The folding arm of an anchor bow roller must return forward to its stop by itself and push the anchor out ahead of it.

- The arm turns on a 6.35 mm pin, 18 mm above a steel floor that runs on aft. The floor is flat but for a rib along its middle, 3.3 mm high and 20 mm wide under the pin.
- At rest the arm points forward, 32 degrees above the floor. It folds up and back through 143.5 degrees.
- Torque wanted: at least 1.3 N m at rest and 2.6 N m with the arm upright, to resist the rope's snatch. No more than 5.5 N m fully back.
- Room: between the arm's walls, 81 mm apart, and under its back, whose inner face is 10.5 mm above the pin.
- The back is 2 mm sheet. Its rear edge, directly above the pin, is free to push on.
- The floor may be pressed on but not drilled.
- Wet; 12,000 a year.

A long torsion coil round the pin uses the room that is there. I take music wire of 3.5 mm, a 17 mm mean diameter and 20.3 turns. The rate is 206,000 x 3.5⁴ / (64 x 17 x 20.3) = 1,400 N mm per radian. With 60 degrees of preload that gives 1.5 N m at rest, 2.9 upright and 5.0 fully back.

The program draws the spring in place at rest, with that preload already wound in. Formed as drawn, it would give nothing at rest and only 1.4 N m upright. It must be formed with the hook turned 60 degrees further forward about the coil, which makes 20.1 turns of 17.1 mm mean diameter.

Fully back the wire bends at 1,180 MPa, or 1,400 with the coil's curvature. That is high but within 80 per cent of a 1,780 MPa wire. The load closes the coil, which still leaves 13 mm round the 6.35 mm pin. The coil is 78.5 mm long and has room to grow as it winds.

One end is a hook whose throat takes the edge of the arm's back. The other drops steeply and lies on the floor with a 55 mm foot, so nothing has to be fastened. A CNC former coils and bends it in one go, and a zinc-flake coating follows. Electroplated zinc would charge so hard a wire with hydrogen, and it could crack under its standing load.

The part in CadQuery (millimetres):

```python
"""Arm spring, drawn in place with the arm at rest, and so already wound by 60 degrees.

The origin is the coil's middle, 2.5 mm aft of the pin's axis and 1.6 mm below it; x runs aft and z up.
PIVOT_Z counts from the floor's underside.
"""

from math import asin, atan2, ceil, cos, degrees, hypot, radians, sin, sqrt
import cadquery as cq

CHASSIS_T, SHEET_T = 2.5, 2.0
PIVOT_Z = 20.5
ARM_ANGLE = 32
ARM_BACK = 12.5
ARM_SPRING = (3.5, 8.5, 3.7, 20, 85)
FOOT_R = 7
ARM_FOOT = 55
HOOK_R, HOOK_L = 4, 6  # the arm spring's hook
COIL_SHIFT = 3  # the arm spring's hook draws its coil aft on the pin
ARM_SPRING_Z = PIVOT_Z - COIL_SHIFT * sin(radians(ARM_ANGLE))


def floor_leg(spring, height):
    """Length of the leg, in the side view, between the coil and the foot that lies on the floor."""
    wire, radius, _, _, slope = spring
    drop = height - CHASSIS_T - wire / 2 - radius * cos(radians(slope)) - FOOT_R * (1 - cos(radians(slope)))
    return drop / sin(radians(slope))


def wound(spring, end):
    """Degrees of coil up to the angle end, which counts about +y from the coil's underside."""
    return 360 * spring[3] + end - spring[4]


def coil_ends(spring, end):
    """The wire's section at both ends of the coil: x points to the coil's axis, z along the wire, out of the coil."""
    _, radius, pitch, _, slope = spring
    half = pitch * wound(spring, end) / 720
    sections = []
    for y, angle, out in ((-half, slope, 1), (half, end, -1)):
        s, c = sin(radians(angle)), cos(radians(angle))
        sections.append(cq.Plane((-radius * s, y, -radius * c), (s, 0, c), (out * c, 0, -out * s)))
    return sections


def bent(section, length, bend, tail):
    """A wire's line: a straight length, a bend and a straight tail.

    The bend's radius and angle are positive towards the coil's axis, and both negative away from it.
    """
    radius, angle = bend
    side_view = cq.Plane(section.origin, section.zDir, section.zDir.cross(section.xDir))
    return (
        cq.Workplane(side_view)
        .hLine(length)
        .tangentArcPoint((radius * sin(radians(angle)), radius * (1 - cos(radians(angle)))), relative=True)
        .polarLine(tail, angle)
        .wire()
    )


def torsion_spring(spring, leg, end, tail):
    """A right-hand coil about y, with a leg down to the floor and a tail."""
    wire, radius, pitch = spring[:3]
    first, last = coil_ends(spring, end)
    length = 2 * last.origin.y
    turns = [
        cq.Wire.makeHelix(pitch, min(pitch, length - n * pitch), radius, center=cq.Vector(0, 0, n * pitch)).Edges()[0]
        for n in range(ceil(length / pitch))
    ]
    coil_start = cq.Plane((0, first.origin.y, 0), -first.xDir, (0, 1, 0))
    coil = cq.Wire.assembleEdges(turns).moved(coil_start.location)

    foot = cq.Workplane(first).circle(wire / 2).sweep(bent(first, *leg))
    body = cq.Workplane(first).circle(wire / 2).sweep(coil, isFrenet=True)
    hook = cq.Workplane(last).circle(wire / 2).sweep(bent(last, *tail))
    return foot.union(body).union(hook)


THROAT = (COIL_SHIFT + sqrt((HOOK_R - ARM_SPRING[0] / 2) ** 2 - (SHEET_T / 2) ** 2), ARM_BACK - SHEET_T / 2)
SHANK_L = sqrt(hypot(*THROAT) ** 2 - (ARM_SPRING[1] + HOOK_R) ** 2)
SHANK_SLOPE = round(degrees(atan2(*THROAT) + asin(SHANK_L / hypot(*THROAT))), 1)
ARM_WINDING = (ARM_SPRING, [floor_leg(ARM_SPRING, ARM_SPRING_Z), (FOOT_R, ARM_SPRING[4]), ARM_FOOT],
               180 + ARM_ANGLE - SHANK_SLOPE, [SHANK_L, (-HOOK_R, SHANK_SLOPE - 180), HOOK_L])

result = torsion_spring(*ARM_WINDING)
```
